- Closes the sawn rear end of an aluminium rail that trails behind a tracked robot.
- Rail: 20 × 20 mm profile with a slot in the middle of each side, 6.2 mm wide at the mouth, with lips 1.8 mm thick. The core is tapped M5, 12 mm deep.
- The rail's underside is 16 mm above the floor. At the foot of a stair the robot tilts, and the rail's end skids on the floor with up to 100 N.
- The cap must not turn on the rail, and is replaced on site when worn.
- People walk past the end, so it may have no sharp edges.
- Concrete dust, water, knocks.
- 100 a year.

When the robot tilts, this cap touches the floor first, so it is a wearing part as well as a cover. PA12 is tough and slides well. At 100 a year it is printed in nylon powder, which also forms the pegs without a mould.

The cap is a 20 mm square, 3 mm thick, flush with the rail. Its corners have a 1.5 mm radius, and the outer edge is chamfered 0.5 mm.

One M5 screw in the core holds it, through a 5.5 mm hole, and makes it quick to change. A single screw would let it turn, so two pegs reach 3 mm into the slots on the rail's left and right. The cap must go on that way round: in the upper and lower slots the pegs could slide upward, and would not take the floor's push. They are 5.8 mm wide, with 0.2 mm of play on each side.

Even if the screw's grip gave way, the pegs' roots, 2 × 1.8 × 5.8 = 21 mm², would carry the 100 N at 5 MPa in shear.

CAD program (CadQuery, mm):

```python
"""Rail cap."""

import cadquery as cq

LEAD_IN = 0.5  # chamfer round the outer face
RAIL = 20
RAIL_CAP_T = 3
RAIL_SLOT = 6.2
RAIL_LIP = 1.8
CLEAR = {3: 3.4, 4: 4.5, 5: 5.5, 6: 6.6}

cap = (
    cq.Workplane("XY")
    .rect(RAIL, RAIL)
    .extrude(RAIL_CAP_T)
    .edges("|Z")
    .fillet(1.5)
    .faces(">Z")
    .chamfer(LEAD_IN)
)

# pegs in two slots keep it square
pegs = (
    cq.Workplane("XY")
    .rarray(RAIL - RAIL_LIP - 1, 1, 2, 1)
    .rect(RAIL_LIP, RAIL_SLOT - 0.4)
    .extrude(-3)
)

result = (
    cap.union(pegs)
    .faces(">Z")
    .workplane(origin=(0, 0, RAIL_CAP_T))
    .hole(CLEAR[5])
)
```
